A vertical steering spindle turns in two sealed bearings, 12 x 28 x 8 mm each, and this part holds them on top of a 3 mm plate. Measured from the spindle's axis, the plate reaches 29 mm fore and aft and has a 25 mm hole for the spindle. Screw heads on the plate begin 17.5 mm to one side. The spindle's flange turns 20 mm above the plate. Tie rods push sideways with up to 250 N, 16 mm above the plate. Spray can reach it. The yearly need is 20.

Both bearings go into one bore, so they are in line without any adjustment. The block is milled from 6061-T6, and the seat is bored in the same set-up as the face that stands on the plate, which keeps the spindle square to it.

The 27.98 mm seat is 16 mm deep, exactly two bearings. A 3 mm lip with a 25 mm opening holds the outer rings from above, and the plate closes the bore from below, so no circlip is needed. That makes the block 19 mm high, 1 mm under the turning flange.

Its 56 x 34 mm outline stays inside the plate and 0.5 mm clear of the screw heads, with 3 mm of wall at the thinnest place. Four M4 threads, 11 mm deep, stand at 44 x 20 mm. The rods' 4 N m of tilt puts about 100 N on each of two screws.

CAD program (build123d, mm):

```python
"""Crank block, drawn upside down: its lip is at z = 0 and its mouth, which stands on the plate, at z = 19. The plate shuts both bearings in against the lip."""

from collections import namedtuple
from build123d import *

SIDES = (-1, 1)
DOWN = (0, 0, -1)
PITCH = {3: 0.5, 4: 0.7, 5: 0.8, 6: 1.0, 8: 1.25, 10: 1.5}
CLEAR = {3: 3.4, 4: 4.5, 5: 5.5, 6: 6.6, 8: 9.0}
SUNK = {4: 8.96, 5: 11.2}  # heads of ISO 10642
CRANK_BEARING_D, CRANK_BEARING_W, CRANK_THROAT = 28, 8, 25  # 6001-2RS
CRANK_BEARING_SEAT = CRANK_BEARING_D - 0.02  # N7
CRANK_BLOCK = (56, 34, 19)
CRANK_BLOCK_SCREW = (22, 10)
Bore = namedtuple("Bore", "at way d depth kind")  # kind: drill, sunk (d is the screw's), ream, blind ream, socket (flat floor), lead (a chamfer), tap (blind) or through tap
ON_BASE = (Align.CENTER, Align.CENTER, Align.MIN)


def facing(at, normal, along=None):
    """A place whose z is the normal and whose x runs along."""
    return Location(Plane(origin=at, x_dir=along, z_dir=normal))


def outline(corners, plane=Plane.XY):
    """A polygon of corners (u, v) or (u, v, radius)."""
    area = sum(a[0] * b[1] - b[0] * a[1] for a, b in zip(corners, corners[1:] + corners[:1]))
    with BuildSketch(plane) as sketch:
        Polygon(*[c[:2] for c in (corners if area > 0 else corners[::-1])], align=None)
        for u, v, radius in (c for c in corners if len(c) > 2):
            fillet(sketch.vertices().sort_by_distance((u, v, 0))[0], radius)
    return sketch.sketch


def turned(corners, mode=Mode.ADD):
    """Revolves corners (r, z) about z."""
    revolve(outline(corners, Plane.XZ), Axis.Z, mode=mode)


def rod(at, way, d, length, mode=Mode.ADD):
    with Locations(facing(at, way)):
        Cylinder(d / 2, length, align=ON_BASE, mode=mode)


def pilot(hole):
    """Diameter and depth of the drill that goes ahead of a tap or reamer in a blind hole."""
    return (hole.d - PITCH[hole.d], hole.depth + 3 * PITCH[hole.d]) if hole.kind == "tap" else (hole.d - 0.2, hole.depth + 0.5)


def bore(holes):
    for hole in holes:
        if hole.kind == "sunk":
            with Locations(facing(hole.at, -Vector(hole.way))):
                CounterSinkHole(CLEAR[hole.d] / 2, SUNK[hole.d] / 2, hole.depth, 90)
        elif hole.kind == "lead":
            with Locations(facing(hole.at, hole.way)):
                Cone(hole.d / 2 + hole.depth, hole.d / 2, hole.depth, align=ON_BASE, mode=Mode.SUBTRACT)
        else:
            rod(hole.at, hole.way, hole.d, hole.depth, Mode.SUBTRACT)
        if hole.kind in ("tap", "blind ream"):
            core, depth = pilot(hole)
            rod(hole.at, hole.way, core, depth, Mode.SUBTRACT)
            with Locations(facing(Vector(hole.at) + Vector(hole.way) * depth, hole.way)):
                Cone(core / 2, 0, 0.3 * core, align=ON_BASE, mode=Mode.SUBTRACT)


def rounded_slab(size, radius, at=(0, 0), z=0, mode=Mode.ADD, plane=Plane.XY):
    with BuildSketch(plane.offset(z)) as sketch:
        with Locations(at):
            RectangleRounded(size[0], size[1], radius)
    extrude(sketch.sketch, amount=size[2], mode=mode)


def left_and_right(xs, y):
    return [(x, s * y) for x in xs for s in SIDES]


CRANK_BLOCK_SCREWS = left_and_right([-CRANK_BLOCK_SCREW[0], CRANK_BLOCK_SCREW[0]], CRANK_BLOCK_SCREW[1])
CRANK_BLOCK_HOLES = [Bore((x, y, CRANK_BLOCK[2]), DOWN, 4, 11, "tap") for x, y in CRANK_BLOCK_SCREWS]

top, seat, throat = CRANK_BLOCK[2], CRANK_BEARING_SEAT / 2, CRANK_THROAT / 2
with BuildPart() as housing:
    rounded_slab(CRANK_BLOCK, 4)
    turned([(0, 0), (throat, 0), (throat, top - 2 * CRANK_BEARING_W), (seat, top - 2 * CRANK_BEARING_W), (seat, top - 0.5), (seat + 0.5, top), (0, top)], Mode.SUBTRACT)
    bore(CRANK_BLOCK_HOLES)

result = housing.part
```
